Design the oil-tight lower housing of a helicopter's main gearbox, 12 a year.

Datum: mast axis, x aft, z = 0 at the mast's lower shoulder.
- Mast: bearing 20 x 42 x 12 under z = 0; the mast ends at z = -12.
- Layshaft at x = 67.5, running on down to a belt pulley: seal 25 x 37 x 5 under z = 0, then bearing 20 x 37 x 9, kept in from below by washers on two M4 screws at y = ±23.
- Both shafts are located axially from above.
- Gear 108 mm across, z = 4 to 20; pinion 33 mm, up to z = 22.
- A cover with two shaft seals goes on top, bedded in flange sealant, and must stay centred.
- Side frames at y = ±60, with 5.5 mm holes at x = -52, -38, 93 and 107, z = -7.5.
- Speed sensor M8 x 1 (left) and sight glass M10 x 1 (right) at x = 0, z = 9.
- Columns with 10 mm spigots stand on z = 0 at x = -68 and 118, screwed from below.

The teeth push with 1 kN.

Oil-tightness and shaft alignment ask for one stiff piece. At 12 a year a casting pattern would not pay, so it is milled from a block of 6061-T6. Room, bearing seats and dowel holes are cut in one set-up.

The rooms have radii of 56 and 20 mm, which leaves 2 mm round the gear and 3.5 mm round the pinion. Walls are 3.5 mm thick and 24 mm high, clear of the pinion's top.

The floor is a 3 mm skin. Ribs 6 mm wide keep the full 15 mm depth between seats, columns and frame screws.

Both bearing bores are 0.012 mm over size, because the shafts are located above and these rings must float. Under the mast the bore stops 2 mm short of the underside, so no seal is needed there. The layshaft's bore runs through.

Two dowels centre the cover and six M3 screws hold it. Flat pads bring sensor and sight glass out to the frames.

The part in FreeCAD (millimetres):

```python
"""Gear case. z = 0 is the floor under the gears. The outer rings of its two bearings float."""

import math
import FreeCAD as App
import Part
from FreeCAD import Vector

X, Y, Z = Vector(1, 0, 0), Vector(0, 1, 0), Vector(0, 0, 1)
PITCH = {3: 0.5, 4: 0.7, 5: 0.8, 6: 1.0, 8: 1.25, 10: 1.5}  # metric coarse threads
CLEAR = {3: 3.4, 4: 4.5, 5: 5.5, 6: 6.6, 8: 9}  # their clearance holes
LEAD_IN = 0.5
SNUG = 0.015
EASY = 0.012
DOWEL_HOLE = 3 - SNUG  # reamed under size, so that a dowel of 3 m6 is always tight in it
CUTTER_R, BIG_CUTTER_R = 3.4, 6  # inside corners, a little over the end mills' radii
SIDES = (-1, 1)
BEARING = {"6004": (20, 42, 12), "6002": (15, 32, 9), "6001": (12, 28, 8), "6901": (12, 24, 6), "698": (8, 19, 6), "688": (8, 16, 5), "624": (4, 13, 5),
           "6810": (50, 65, 7), "6904": (20, 37, 9), "6804": (20, 32, 7)}  # bore, outside, width


def drilled(at, along, d, depth):
    return [Part.makeCylinder(d / 2, depth, Vector(at), along)]


def seat(at, along, d, depth):
    """A reamed or bored hole with its lead-in."""
    return drilled(at, along, d, depth) + [Part.makeCone(d / 2 + LEAD_IN, d / 2, LEAD_IN, Vector(at), along)]


def tapped(at, along, d, depth):
    """A blind thread, with the tap drill running on beyond it."""
    pitch = PITCH[d]
    return drilled(at, along, d, depth) + drilled(at, along, round(d - pitch, 1), depth + 2.5 * pitch)


def outline(corners):
    """A face in XY through corners (x, y), rounded by a corner's own third figure."""
    points = [Vector(c[0], c[1], 0) for c in corners]
    radii = [c[2] if len(c) > 2 else 0 for c in corners]
    marks, edges = [], []
    for k, radius in enumerate(radii):
        back, on = points[k - 1] - points[k], points[(k + 1) % len(points)] - points[k]
        back.normalize()
        on.normalize()
        half = back.getAngle(on) / 2
        run, crown = radius / math.tan(half), None
        if radius:
            middle = back + on
            middle.normalize()
            crown = points[k] + middle * (radius / math.sin(half) - radius)
        marks.append((points[k] + back * run, crown, points[k] + on * run))
    for (start, crown, end), following in zip(marks, marks[1:] + marks[:1]):
        if crown is not None:
            edges.append(Part.Arc(start, crown, end).toShape())
        edges.append(Part.makeLine(end, following[0]))
    return Part.Face(Part.Wire(edges))


def both_sides(half):
    """The corners of a whole outline from those of its half at +y."""
    return [*half, *[(c[0], -c[1], *c[2:]) for c in half[::-1]]]


def polar(r, degrees, z=0.0):
    return Vector(r * math.cos(math.radians(degrees)), r * math.sin(math.radians(degrees)), z)


def joined_circles(circles):
    """A face in XY around overlapping circles (centre, radius), listed counterclockwise, with the mill's radius between neighbours."""
    following = circles[1:] + circles[:1]
    mills = []
    for (a, radius_a), (b, radius_b) in zip(circles, following):
        way = b - a
        reach_a, reach_b, apart = radius_a + CUTTER_R, radius_b + CUTTER_R, way.Length
        way.normalize()
        along = (apart ** 2 + reach_a ** 2 - reach_b ** 2) / (2 * apart)
        mills.append(a + way * along + Vector(way.y, -way.x, 0) * math.sqrt(reach_a ** 2 - along ** 2))
    edges = []
    for k, (centre, radius) in enumerate(circles):
        start, end = [math.degrees(math.atan2(m.y - centre.y, m.x - centre.x)) for m in (mills[k - 1], mills[k])]
        if end < start:
            end += 360
        edges.append(Part.Arc(*[centre + polar(radius, turn) for turn in (start, (start + end) / 2, end)]).toShape())
        back, on = centre - mills[k], following[k][0] - mills[k]
        back.normalize()
        on.normalize()
        middle = back + on
        middle.normalize()
        edges.append(Part.Arc(*[mills[k] + way * CUTTER_R for way in (back, middle, on)]).toShape())
    return Part.Face(Part.Wire(edges))


HALF = 60  # from the middle to the inside of a side frame
SCREW_PAIR = 7
PLATE_Z, PLATE_T, ARM_X, ARM_W = (600, 745), 15, (-45, 100), 26  # PLATE_Z and GAUGE_Z are heights in the helicopter: here the gear case's floor, and the underside of the plate that locates both shafts above
COLUMN_X = (-68, 118)
GAUGE_Z, SIGHT_GLASS_D = 609, 10  # the speed pickup on the left, and the oil's sight glass on the right
MODULE = 1.5
PINION_TEETH = 20
GEAR_TEETH = 70
LAY_X = MODULE * (PINION_TEETH + GEAR_TEETH) / 2
SPIGOT_D = 10
SPIGOT_L = 4.5
COLUMN_SCREW_BORE = 9.5
COLUMN_SCREW_SUNK = 5.5
PLATE_SEATS = [(0, "6004", 36), (LAY_X, "6001", 24)]  # in the plate above: x, bearing, bore of the lip behind it; the case shares both x, and the mast's bearing and lip
CASE_SEATS, KEEPER_SCREWS = [PLATE_SEATS[0][:2], (LAY_X, "6904")], [(LAY_X, side * 23) for side in SIDES]  # the keepers' washers stand under the layshaft's bearing
PLATE_SKIN, PLATE_RIB, ARM_END, END_FLOAT = 3, 6, 16, 0.2
CASE_H = 24
CASE_R = (56, 20)
CASE_WALL = 3.5
LOBE_R = 4
GAUGE_PAD = 16
PAD_SLOPE = 20
COVER_SCREWS = [*[polar(CASE_R[0] + CASE_WALL, side * turn) for turn in (58, 140) for side in SIDES], *[X * LAY_X + polar(CASE_R[1] + CASE_WALL, side * 55) for side in SIDES]]
COVER_DOWELS = [(57.5, side * 22.5) for side in SIDES]
DOWEL_DEPTH = 6.5


def plate_ribs():
    """What keeps the whole thickness in the gear case's floor."""
    ribs = [Part.makeBox(COLUMN_X[1] - COLUMN_X[0], PLATE_RIB, PLATE_T, Vector(COLUMN_X[0], -PLATE_RIB / 2, -PLATE_T))]
    for x in ARM_X:
        ribs.append(Part.makeBox(PLATE_RIB, 2 * HALF, PLATE_T, Vector(x - PLATE_RIB / 2, -HALF, -PLATE_T)))
        for y in (-HALF, HALF - ARM_END):
            ribs.append(Part.makeBox(ARM_W, ARM_END, PLATE_T, Vector(x - ARM_W / 2, y, -PLATE_T)))
    for x in COLUMN_X:
        ribs.append(Part.makeCylinder(7.5, PLATE_T, Vector(x, 0, -PLATE_T)))
    mast, lay = [(Vector(x, 0, 0), BEARING[size][1] / 2 + 4) for x, size in CASE_SEATS]
    ribs.append(Part.makeCylinder(mast[1], PLATE_T, mast[0] - Z * PLATE_T))
    right, left = [(Vector(x, y, 0), 4.2) for x, y in KEEPER_SCREWS]
    bosses = joined_circles([lay, left, lay, right])
    bosses.translate(Z * -PLATE_T)
    ribs.append(bosses.extrude(Z * PLATE_T))
    ribs = ribs[0].multiFuse(ribs[1:]).removeSplitter()

    # the upright inside corners along the ribs and under the arms' ends
    corners = []
    for edge in ribs.Edges:
        if edge.BoundBox.ZLength < PLATE_T / 2:
            continue
        x, y = edge.CenterOfMass.x, abs(edge.CenterOfMass.y)
        at_arm = any(abs(abs(x - arm_x) - PLATE_RIB / 2) < 0.01 for arm_x in ARM_X)
        if abs(y - PLATE_RIB / 2) < 0.01 or (abs(y - (HALF - ARM_END)) < 0.01 and at_arm):
            corners.append(edge)
    return ribs.makeFillet(CUTTER_R, corners)


def plate_holes():
    """For the columns and for the side frames' screws."""
    holes = []
    for x in COLUMN_X:
        holes += seat((x, 0, 0), -Z, SPIGOT_D, SPIGOT_L + 1)
        holes += drilled((x, 0, 0), -Z, CLEAR[5], PLATE_T)
        holes += drilled((x, 0, -PLATE_T), Z, COLUMN_SCREW_BORE, COLUMN_SCREW_SUNK)
    for x in ARM_X:
        for side in SIDES:
            for step in (-SCREW_PAIR, SCREW_PAIR):
                holes += tapped((x + step, side * HALF, -PLATE_T / 2), Y * -side, 5, 11.5)
    return holes


def case_walls():
    mast, lay = [(Vector(x, 0, 0), radius + CASE_WALL) for (x, *_), radius in zip(PLATE_SEATS, CASE_R)]
    front_screw, rear_screw, lay_screw = [(at, LOBE_R) for at in COVER_SCREWS[1::2]]
    dowel = (Vector(*COVER_DOWELS[1], 0), LOBE_R)
    half = [lay, lay_screw, lay, dowel, mast, front_screw, mast, rear_screw]
    other_half = [(Vector(at.x, -at.y, 0), radius) for at, radius in half[:0:-1]]
    walls = joined_circles(half + [mast] + other_half).extrude(Z * CASE_H)
    pads = []
    for side in SIDES:  # the pads for pickup and sight glass run out into the wall
        top = GAUGE_PAD / 2
        foot = top + CASE_WALL / math.tan(math.radians(PAD_SLOPE))
        pad = outline([(-foot, side * (HALF - CASE_WALL)), (foot, side * (HALF - CASE_WALL)), (top, side * HALF), (-top, side * HALF)])
        pads.append(pad.extrude(Z * CASE_H))
    walls = walls.multiFuse(pads).removeSplitter()
    for (x, *_), radius in zip(PLATE_SEATS, CASE_R):
        walls = walls.cut(Part.makeCylinder(radius, CASE_H, Vector(x, 0, 0)))
    return walls


(front, rear), arm = ARM_X, ARM_W / 2
half = [(COLUMN_X[0] - 9, 9, 4), (-62, 15, BIG_CUTTER_R), (front - arm, 40), (front - arm, HALF), (33, HALF, 10), (66, 28, BIG_CUTTER_R), (rear - arm, 28, BIG_CUTTER_R), (rear - arm, HALF),
        (rear + arm, HALF), (rear + arm, 14, BIG_CUTTER_R), (COLUMN_X[1] + 9, 9, 4)]
case = outline(both_sides(half)).extrude(Z * -PLATE_SKIN)
case = case.fuse(plate_ribs()).removeSplitter()
case = case.fuse(case_walls()).removeSplitter()

holes = seat((0, 0, 0), -Z, BEARING["6004"][1] + EASY, BEARING["6004"][2] + END_FLOAT)
holes += drilled((0, 0, 0), -Z, PLATE_SEATS[0][2], PLATE_T - 2)
holes += seat((LAY_X, 0, -PLATE_T), Z, BEARING["6904"][1] + EASY, PLATE_T)  # the seal, and the bearing under it
for at in KEEPER_SCREWS:
    holes += tapped((*at, -PLATE_T), Z, 4, 9)
holes += plate_holes()
for at in COVER_SCREWS:
    holes += tapped(at + Z * CASE_H, -Z, 3, 7)
for at in COVER_DOWELS:
    holes += drilled((*at, CASE_H), -Z, DOWEL_HOLE, DOWEL_DEPTH)
for side, d in zip(SIDES, (8, SIGHT_GLASS_D)):  # M8 x 1 and M10 x 1
    holes += drilled((0, side * HALF, GAUGE_Z - PLATE_Z[0]), Y * -side, d, 2 * CASE_WALL)
for hole in holes:
    case = case.cut(hole)

result = case.removeSplitter()
Part.show(result)
```
